Background: the moulded grip of a Swiss Type 12 mains plug. All distances run back from the plug's face, on its centre.

- It encloses three 4 mm pins: line and neutral at ±9.5 mm, earth offset 5 mm. A rigid bridge, 30 × 15 mm and hexagonal, already joins them; its front lies 1.5 mm behind the face.
- The crimped cores run from 10.5 mm back to the sheath of a 7 mm PVC cord, which begins at 17.5 mm.
- It must enter a hexagonal recess of 37 × 21.5 mm with 45° flanks, 17.5 mm deep, and still leave something to grip. Drawing it may take 50 N.
- The cord is flexed daily at the plug and must not kink there.
- No gap may open between plug and cord.
- 150,000 a year.

Soft PVC is moulded directly over the bridge, the cores and the cord's end. It can bond to the PVC sheath, so there is no joint to open, and no separate shell to assemble.

The face is a 35.5 × 17 mm hexagon, which leaves 0.75 mm at each end of the recess and covers the bridge on every side. The body is 44 mm long, so 26.5 mm stands out of the recess to pull on. It narrows from the broad front to a slim tail, so a pull relies on the fingers' friction.

The tail measures 13.4 × 11.2 mm round the 7 mm cord. Three rows of slots, about 1.4 mm wide at a pitch of 3 mm, cut it from both faces down to the sheath and leave ribs about 2 mm wide, so it bends gradually. The slots run along the mould's draw, with 1° of taper. The tail's end edge is rounded by 1.2 mm.

CAD program (FreeCAD, mm):

```python
"""Plug body."""

from math import cos, radians, sin, tan
import FreeCAD as App
import Part
from FreeCAD import Vector

PIN_D = 4
PIN_SPACING = 19
EARTH_OFFSET = 5
FLANK = 45
POLE_X = PIN_SPACING / 2
DRAFT = 1
PLAY = 0.2
CORD_D = 7
CORE_D = 2.4
CORE_LAY = 1.4
PLUG_ROWS = [(10.5, 35.5, 17, 45, 4), (14.5, 29, 16.8, 36, 4), (18, 23, 16.2, 24, 3.5), (21.5, 19, 15.4, 14, 3),
             (27, 16.5, 14, 9, 2.5), (35, 14.6, 12.2, 7, 2), (42.5, 13.4, 11.2, 7, 2)]
PLUG_LENGTH, PLUG_THICK, PLUG_TIP_R, TAIL_R = 44, PLUG_ROWS[0][2], 4, 1.2
SLOT_X, SLOT_PITCH, SLOTS, SLOT_WIDTH, SLOT_WEB = 33.5, 3, 3, 1.4, 2
DIMPLE_X, DIMPLE_D, DIMPLE_DEPTH = 6.5, 6, 0.2
PLUG_PINS = [(-POLE_X, 0), (POLE_X, 0), (0, EARTH_OFFSET)]  # y, z of line, neutral, earth
SHANK_D, SHANK_END = 2.8, 10.5
BRIDGE_X, BRIDGE_THICK, BRIDGE_SIZE, BRIDGE_R, COLLAR_D, SEAT_LENGTH, SHEATH_X = 1.5, 2, (30, 15), 2, 4.8, 4, 17.5
FENCE_Y, FENCE_THICK, FENCE_HEIGHT, FENCE_LENGTH = 4.4, 1.6, 12, 8.5
BRIDGE_GATE = (1.2, 1)  # width and depth of the gate, whose stub stays on the bridge's edge
CORE_STARTS = [(SHEATH_X, CORE_LAY * sin(radians(a)), CORE_LAY * cos(radians(a))) for a in (-120, 120, 0)]


def rod(diameter, length, x, y=0, z=0):
    """A cylinder along x."""
    return Part.makeCylinder(diameter / 2, length, Vector(x, y, z), Vector(1, 0, 0))


def drafted_block(length, width, height):
    """A block that stands centred on the XY plane and narrows upwards."""
    a, b, inset = length / 2, width / 2, height * tan(radians(DRAFT))
    block = Part.makeWedge(-a, 0, -b, -b + inset, -a + inset, a, height, b, b - inset, a - inset)
    return block.rotated(Vector(0, 0, 0), Vector(1, 0, 0), 90)


def hexagon(x, length, width, tip_r, corner_r, flank=FLANK):
    """The Swiss outline: two flats, and flanks that meet in round tips."""
    tip = length / 2 + tip_r * (1 / cos(radians(flank)) - 1)
    flat = tip - width / 2 * tan(radians(flank))
    tip_y = length / 2 - tip_r
    corner_y = flat - corner_r * tan(radians(90 - flank) / 2)
    corner_z = width / 2 - corner_r
    # Centre, radius, first and last angle of each rounding
    roundings = [
        (tip_y, 0, tip_r, -flank, flank),
        (corner_y, corner_z, corner_r, flank, 90),
        (-corner_y, corner_z, corner_r, 90, 180 - flank),
        (-tip_y, 0, tip_r, 180 - flank, 180 + flank),
        (-corner_y, -corner_z, corner_r, 180 + flank, 270),
        (corner_y, -corner_z, corner_r, 270, 360 - flank),
    ]
    arcs = [
        [Vector(x, y + r * cos(radians(a)), z + r * sin(radians(a))) for a in (first, (first + last) / 2, last)]
        for y, z, r, first, last in roundings
    ]
    edges = []
    for arc, following in zip(arcs, arcs[1:] + arcs[:1]):
        edges.append(Part.Arc(*arc).toShape())
        edges.append(Part.LineSegment(arc[2], following[0]).toShape())
    return Part.Wire(edges)


def make_pin_bridge():
    """Moulded round the pins at the standard's centres; its fences keep stray strands apart."""
    top = BRIDGE_X + BRIDGE_THICK
    inset = BRIDGE_THICK * tan(radians(DRAFT))
    length, width = BRIDGE_SIZE
    bridge = Part.makeLoft([
        hexagon(BRIDGE_X, length, width, BRIDGE_R, BRIDGE_R),
        hexagon(top, length - 2 * inset, width - 2 * inset, BRIDGE_R - inset, BRIDGE_R - inset),
    ], True, True)
    fence = drafted_block(FENCE_THICK, FENCE_HEIGHT, FENCE_LENGTH).rotated(Vector(0, 0, 0), Vector(1, 1, 1), 120)
    fences = [fence.translated(Vector(top, y, 0)) for y in (-FENCE_Y, FENCE_Y)]
    collars = [rod(COLLAR_D, SEAT_LENGTH - BRIDGE_THICK, top, y, z) for y, z in PLUG_PINS]
    return bridge.multiFuse(fences + collars)


def plug_insert(cord_end=PLUG_LENGTH):
    """What the plug is moulded round: bridge, pins, sleeves, cores and the cord's end."""
    gate = Part.makeBox(
        BRIDGE_GATE[1], BRIDGE_GATE[0], 1.5 * PLAY,
        Vector(BRIDGE_X, -BRIDGE_GATE[0] / 2, -BRIDGE_SIZE[1] / 2 - 0.75 * PLAY),
    )
    pins = [rod(PIN_D, BRIDGE_X, 0, y, z) for y, z in PLUG_PINS]
    shanks = [rod(SHANK_D, SHANK_END, 0, y, z) for y, z in PLUG_PINS]
    cores = []
    for (y, z), start in zip(PLUG_PINS, CORE_STARTS):
        shank_end = Vector(SHANK_END, y, z)
        way = Vector(*start) - shank_end
        base = shank_end - way * (CORE_D / 2 / way.Length)
        cores.append(Part.makeCylinder(CORE_D / 2, way.Length + CORE_D, base, way))
    cord = rod(CORD_D, cord_end - SHEATH_X, SHEATH_X)
    return make_pin_bridge().multiFuse([gate] + pins + shanks + cores + [cord]).removeSplitter()


def plug_form():
    """The Type 12 plug's outside, along x from its face."""
    sections = [hexagon(x, w, t, PLUG_TIP_R, r, lean) for x, w, t, lean, r in PLUG_ROWS]
    tail = Part.Face(sections[-1]).extrude(Vector(PLUG_LENGTH - PLUG_ROWS[-1][0], 0, 0))
    tail = tail.makeFillet(TAIL_R, [e for e in tail.Edges if e.BoundBox.XMin > PLUG_LENGTH - 0.1])
    middle = Part.makeLoft(sections, True, False, False, 8)
    head = Part.Face(sections[0]).extrude(Vector(-PLUG_ROWS[0][0], 0, 0))
    plug = tail.fuse(middle).fuse(head).removeSplitter()
    # Slots that let the tail bend
    slot_length = PLUG_THICK / 2
    slot = drafted_block(SLOT_WIDTH + PLAY / 2, slot_length, (PLUG_THICK - SLOT_WEB) / 2)
    slots = [
        slot.translated(Vector(SLOT_X + SLOT_PITCH * i, side * (slot_length + SLOT_WEB) / 2, -PLUG_THICK / 2))
        for i in range(SLOTS)
        for side in (-1, 1)
    ]
    slots += [s.rotated(Vector(0, 0, 0), Vector(1, 0, 0), 180) for s in slots]
    dimple = Part.makeCylinder(DIMPLE_D / 2, DIMPLE_DEPTH, Vector(DIMPLE_X, 0, PLUG_THICK / 2 - DIMPLE_DEPTH))
    return plug.cut(slots + [dimple])


result = plug_form().cut(plug_insert(PLUG_LENGTH + 1)).removeSplitter()
Part.show(result)
```
